Guard arches on an underwater robot scrape along quay walls, and this part takes the wear on an arch's outer edge. The edge is 60 mm wide: flat for 330 mm to each side of the middle, then falling away at 15° for 685 mm, with a 285 mm radius at both corners. M8 threads are waiting in it at ±220 mm on the flat, and on each slope 620 mm from the corner. A knock brings 2.4 kN, sometimes on a line across the strip. Nothing may catch on ropes, and the worn part must come off from outside. Eight a year are needed, for sea water and sun.

A sacrificial strip should slide, and wear before the arch does. HDPE does both and ignores sea water. Sunlight makes the plain grade brittle, so it has to be a UV-stabilised one.

I start from rounded bar, 60 × 30 mm, and bend it hot. At the corners the centreline has a 300 mm radius, so the outer skin stretches by 15/300 = 5%, too much to hold its shape if bent cold. Routing the strip, about 2.04 m long, from plate would waste most of a blank 2 m long and 0.2 m high.

The width matches the arch. Corners of 12 mm radius let ropes slide off and leave a 36 mm flat. A 2.4 kN knock on a contact 10 mm long gives 2,400/(36 × 10) = 6.7 MPa, well below yield.

Four countersunk M8 screws hold it from outside. Heads flush with the face have no wear depth above them: the first millimetre that a quay takes off leaves steel standing proud to catch ropes. So each countersink starts 10 mm deep, at the bottom of an 18 mm bore. M8 × 40 screws then reach 40 − 20 = 20 mm into the arch, 15 mm of HDPE stays under their heads, and the strip is changed before 10 mm has worn away. A knock on a line across a bore finds only 36 − 18 = 18 mm of flat, and presses it with 2,400/(18 × 10) = 13.3 MPa, still well below HDPE's yield at about 25 MPa.

CAD program (CadQuery, mm):

```python
"""Rub strip. x runs along the arch from its middle, y outward, z across the strip; the flat of the arch's edge lies at y = 970."""

import math
import cadquery as cq

CLEAR = {3: 3.4, 4: 4.5, 5: 5.5, 6: 6.6, 8: 9, 10: 11, 12: 13, 16: 17}  # clearance holes
ARCH_T = 60
ARCH_KNEE = (330, 970)
ARCH_SLOPE = 15
ARCH_END = 992
ARCH_BEND = 285
STRIP_T, STRIP_R, STRIP_SINK, STRIP_SCREW_X, STRIP_SCREW_U = 30, 12, 18, 220, 620
STRIP_WEAR = 10  # depth of the screw heads (M8 x 40) under the new strip's face
Y = cq.Vector(0, 1, 0)
Z = cq.Vector(0, 0, 1)


def polar(radius, angle):
    return radius * math.cos(math.radians(angle)), radius * math.sin(math.radians(angle))


LEG_PLANE = cq.Plane(origin=(*ARCH_KNEE, 0), xDir=(*polar(1, -ARCH_SLOPE), 0), normal=(0, 0, -1))  # u along an arch's leg, v down from its top edge
LEG_L = (ARCH_END - ARCH_KNEE[0]) / math.cos(math.radians(ARCH_SLOPE))


def on_leg(u, v):
    p = LEG_PLANE.toWorldCoords((u, v, 0))
    return p.x, p.y


def strip_screws():
    """The mouths of a rub strip's screws, and the ways that they point."""
    half = [
        (cq.Vector(STRIP_SCREW_X, ARCH_KNEE[1] + STRIP_T, 0), Y * -1),
        (cq.Vector(*on_leg(STRIP_SCREW_U, -STRIP_T), 0), LEG_PLANE.yDir),
    ]
    return [(cq.Vector(k * p.x, p.y, 0), cq.Vector(k * way.x, way.y, 0)) for k in (-1, 1) for p, way in half]


def strip_path():
    half_turn = math.tan(math.radians(ARCH_SLOPE / 2))
    knee = (ARCH_KNEE[0] + STRIP_T / 2 * half_turn, ARCH_KNEE[1] + STRIP_T / 2)
    tip = on_leg(LEG_L, -STRIP_T / 2)
    # the bend starts and ends this far from the knee
    reach = (ARCH_BEND + STRIP_T / 2) * half_turn
    dx, dy = polar(reach, -ARCH_SLOPE)
    start = (knee[0] - reach, knee[1])
    end = (knee[0] + dx, knee[1] + dy)
    return (
        cq.Workplane("XY")
        .moveTo(-tip[0], tip[1])
        .lineTo(-end[0], end[1])
        .tangentArcPoint((-start[0], start[1]), relative=False)
        .lineTo(*start)
        .tangentArcPoint(end, relative=False)
        .lineTo(*tip)
        .wire()
    )


tip = on_leg(LEG_L, -STRIP_T / 2)
section = cq.Sketch().rect(ARCH_T, STRIP_T).vertices().fillet(STRIP_R)
strip = (
    cq.Workplane(cq.Plane(origin=(-tip[0], tip[1], 0), xDir=Z, normal=(*polar(1, ARCH_SLOPE), 0)))
    .placeSketch(section)
    .sweep(strip_path())
)

# half the outline of a screw's hole, x along the screw from its mouth
hole_r, sink_r = CLEAR[8] / 2, STRIP_SINK / 2
hole_end = STRIP_WEAR + STRIP_T + 1
outline = [
    (-1, 0),
    (-1, sink_r),  # the bore over each head
    (STRIP_WEAR, sink_r),
    (STRIP_WEAR + sink_r - hole_r, hole_r),
    (hole_end, hole_r),
    (hole_end, 0),
]
for mouth, way in strip_screws():
    hole = (
        cq.Workplane(cq.Plane(origin=mouth, xDir=way, normal=Z))
        .polyline(outline)
        .close()
        .revolve(360, (0, 0, 0), (1, 0, 0))
    )
    strip = strip.cut(hole)

result = strip
```
